- The central plate of a pack gripper, under a robot's turning spindle. Datum: the spindle axis, with x along the gripper.
- Above: an ISO 9409-1-160 flange with six M10 threads on a 160 mm circle, two of them on the x axis, and a slip-fit hole at y = 80 for a 10 mm dowel that stands in the plate. A centring ring reaches down into the plate with a 90 mm spigot. Hoses and a cable pass through its 70 mm bore.
- Below: two slotted beams 50 mm wide at y = ±125, with M8 threads at x = ±60 and ±180.
- Also below: two upright cylinder mounts at x = ±165, each with five M8 threads at y = 0, ±30 and ±60. The cylinders cover the strip within 39 mm of the x axis, so no driver reaches flange screws there.
- A valve block, a signal box and a sensor hang beneath on two M5 screws each: the block's at x = -146 and -62, y = 70; the box's at x = -147 and -61, y = -72; the sensor's at x = 101 and 129, y = -72.
- It carries an 80 kg pack and is lifted with every cycle.
- 40 a year.

The robot lifts this plate in every cycle, so weight counts. In 6061-T6 it weighs about 6 kg; in steel it would be near 18.

It measures 424 x 300 mm. The 300 mm reaches the outer faces of both beams, and the length covers their outer screws. At 19 mm thick it takes countersunk M8 heads and holds tapped M5 threads for the valve block, box and sensor.

Of the flange's six screw positions only four are used, at x = ±40 and y = ±69. The other two lie above the cylinders.

A 90 mm bore fits the centring ring, and a reamed hole holds the dowel, so a gripper goes back on in the same position. The ten mount screws and the four outer beam screws are countersunk.

The blank and a rough bore are laser cut. The other holes are too small for the laser in 19 mm aluminium, so they are drilled in the set-up that finishes the bore and reams the dowel hole. There the 14 countersinks are cut too, and the six M5 threads are tapped in 4.2 mm holes. Then the plate is anodised.

The model, in CadQuery:

```python
"""Gripper plate."""

import math
import cadquery as cq

BOTH = (-1, 1)
T16 = 15.88
T19 = 19.05
CLEAR = {3: 3.4, 4: 4.5, 5: 5.5, 6: 6.6, 8: 9, 10: 11, 16: 17.5}  # ISO 273
SUNK_HEAD = 2.24
SPINDLE_PCD = 160
TOOL_PIN_SEAT = 9.97
PLATE_BORE = 90
BEAM = 50
BEAM_Y = 125
GRIPPER_PLATE = (424, 2 * BEAM_Y + BEAM)
PLATE_SCREW_X = (-180, -60, 60, 180)
CYLINDER = 78
CYLINDER_X = (8, 157)
MOUNT_SCREW_Y = (-60, -30, 0, 30, 60)
MANIFOLD_AT = (-104, 70)
VALVE_SCREW = 42
GRIPPER_BOX_AT, EYE_AT, EYE_SCREW = (-104, -72), (115, -72), 14
BOX_SOCKETS, BOX_PITCH = {"Junction box": 10, "Gripper box": 8}, 18


def ring(pcd, count, start=0, centre=(0, 0)):
    turns = [math.radians(start + 360 * k / count) for k in range(count)]
    return [(centre[0] + pcd / 2 * math.cos(t), centre[1] + pcd / 2 * math.sin(t)) for t in turns]


def box_ports(name):
    columns = BOX_SOCKETS[name] // 2
    return [(BOX_PITCH * (k - (columns - 1) / 2), y) for y in (-11, 11) for k in range(columns)]


def box_screws(name):
    return [(s * (box_ports(name)[-1][0] + 16), 0) for s in BOTH]


def shifted(spots, by):
    return [(x + by[0], y + by[1]) for x, y in spots]


TOOL_PIN_AT = ring(SPINDLE_PCD, 1, 90)[0]
TOOL_SCREWS = [(x, y) for x, y in ring(SPINDLE_PCD, 6) if abs(y) > CYLINDER / 2]  # the four that a driver reaches past the cylinders
PLATE_SCREWS, PLATE_BOLTS = ([(x, s * BEAM_Y) for x in row for s in BOTH] for row in (PLATE_SCREW_X[::3], PLATE_SCREW_X[1:3]))
VALVE_SCREWS, EYE_SCREWS = ([(s * x, 0) for s in BOTH] for x in (VALVE_SCREW, EYE_SCREW))
MOUNT_SCREWS = [(s * (CYLINDER_X[1] + T16 / 2), y) for s in BOTH for y in MOUNT_SCREW_Y]


def make_gripper_plate():
    return (
        cq.Workplane("XY")
        .box(*GRIPPER_PLATE, T19, centered=(True, True, False))
        .edges("|Z")
        .fillet(3)
        .faces(">Z")
        .workplane(origin=(0, 0, T19))
        .pushPoints([(0, 0)])
        .hole(PLATE_BORE)
        .pushPoints(TOOL_SCREWS)
        .hole(CLEAR[10])
        .pushPoints(PLATE_BOLTS)
        .hole(CLEAR[8])
        .pushPoints(shifted(VALVE_SCREWS, MANIFOLD_AT) + shifted(box_screws("Gripper box"), GRIPPER_BOX_AT) + shifted(EYE_SCREWS, EYE_AT))
        .hole(5)
        .pushPoints(PLATE_SCREWS + MOUNT_SCREWS)
        .cskHole(CLEAR[8], SUNK_HEAD * 8, 90)
        .pushPoints([TOOL_PIN_AT])
        .hole(TOOL_PIN_SEAT)
    )


result = make_gripper_plate()
```
